We need the main plate of a small indoor robot, 20,000 a year. It joins four wheel drives and carries 0.5 kg of battery and boards near its middle; the wheels stand 160 mm apart.

Datum is the plate's centre, x across, y along. Each drive hangs from a bracket under the plate, held by three M3 x 10 screws at (±28, ±36), (±28, ±48) and (±34, ±42) mm. Bracket sheet and nut take 3.9 mm of the screw's length. Four standoffs, 4.7 mm hexagon, stand on top at (±33, 28) and (±33, 56), each held from below by an M2.5 x 8 screw with a 4.5 mm head that must reach at least 4 mm into it.

Users add boards with M3 or M2.5 screws in unknown hole patterns, without drilling. Bare boards lie on it. Tyres turn beyond x = ±67, and nothing may pass y = ±85.

Unknown hole patterns call for slots everywhere, not holes. A 14 mm grid puts a 7.2 x 3.2 mm slot on every inner cell wall, running both ways, so an M3 screw can shift 4 mm. All bracket and standoff positions fall within these slots.

ABS insulates the bare boards and moulds with every slot in one shot. At 3.5 mm thick the plate leaves 4.5 mm of the M2.5 screw for the standoff. It measures 112 x 140 mm, clear of the tyres.

Without pockets, the middle line through ten slots keeps 67 mm of width and sees 4.9 x 160/4 = 196 N mm, or 1.4 MPa. So each cell can have a 1 mm deep pocket on both faces, which saves about 7.5 g and brings the highest stress to about 2 MPa.

The slots have 0.6 degrees of draft and the rim 1 degree, so the mould opens straight, without slides.

The model, in CadQuery:

```python
"""Base plate, drawn upside down: z = 0 is its top face, and the dimpled face at z = 3.5 is its underside."""

from math import radians, tan
import cadquery as cq

DRAFT, PIN_DRAFT = 1, 0.6
GRID = 14
COLUMNS = 8
BASE_ROWS = 10
PLATE_T, PLATE_R, PLATE_EDGE = 3.5, 4, 0.3
SLOT_L, SLOT_W = 7.2, 3.2  # M3 clearance
POCKET, POCKET_R, POCKET_DEPTH = 7.8, 1.8, 1
DIMPLE_D, DIMPLE_DEPTH = 2.6, 0.25
DIMPLE_OFFSET = 2 * GRID


def lean(height, angle=DRAFT):
    """How far a drafted wall leans over its height."""
    return height * tan(radians(angle))


def dimple_ball(diameter, depth):
    """The radius of the ball that leaves a dimple of this size."""
    return diameter**2 / (8 * depth) + depth / 2


rows = BASE_ROWS
dimples = [(sx * DIMPLE_OFFSET, sy * DIMPLE_OFFSET) for sx in (-1, 1) for sy in (-1, 1)]

slot = (
    cq.Workplane("XY")
    .slot2D(SLOT_L + 2 * lean(PLATE_T, PIN_DRAFT), SLOT_W + 2 * lean(PLATE_T, PIN_DRAFT))
    .extrude(PLATE_T, taper=PIN_DRAFT)
)
cross_slot = slot.rotate((0, 0, 0), (0, 0, 1), 90)

pocket = (
    cq.Workplane("XY")
    .box(POCKET + 2 * PLATE_EDGE, POCKET + 2 * PLATE_EDGE, 2 * POCKET_DEPTH)
    .edges("|Z")
    .fillet(POCKET_R + PLATE_EDGE)
    .faces(">Z")
    .edges()
    .chamfer(POCKET_DEPTH + PLATE_EDGE)
)
pockets = (
    cq.Workplane("XY")
    .rarray(GRID, GRID, COLUMNS, rows)
    .eachpoint(lambda loc: pocket.val().moved(loc))
)
under_pockets = pockets.rotate((0, 0, 0), (1, 0, 0), 180).translate((0, 0, PLATE_T))

ball = dimple_ball(DIMPLE_D, DIMPLE_DEPTH)
dimple = cq.Workplane("XZ").sphere(ball)

outline = cq.Sketch().rect(COLUMNS * GRID, rows * GRID).vertices().fillet(PLATE_R)
plate = (
    cq.Workplane("XY")
    .placeSketch(outline)
    .extrude(PLATE_T, taper=DRAFT)
    .faces(">Z")
    .edges()
    .fillet(PLATE_EDGE)
    .cut(
        cq.Workplane("XY")
        .rarray(GRID, GRID, COLUMNS, rows - 1)
        .eachpoint(lambda loc: slot.val().moved(loc))
    )
    .cut(
        cq.Workplane("XY")
        .rarray(GRID, GRID, COLUMNS - 1, rows)
        .eachpoint(lambda loc: cross_slot.val().moved(loc))
    )
    .cut(pockets)
    .cut(under_pockets)
    .cut(
        cq.Workplane("XY", origin=(0, 0, PLATE_T + ball - DIMPLE_DEPTH))
        .pushPoints(dimples)
        .eachpoint(lambda loc: dimple.val().moved(loc))
    )
)

result = plate
```
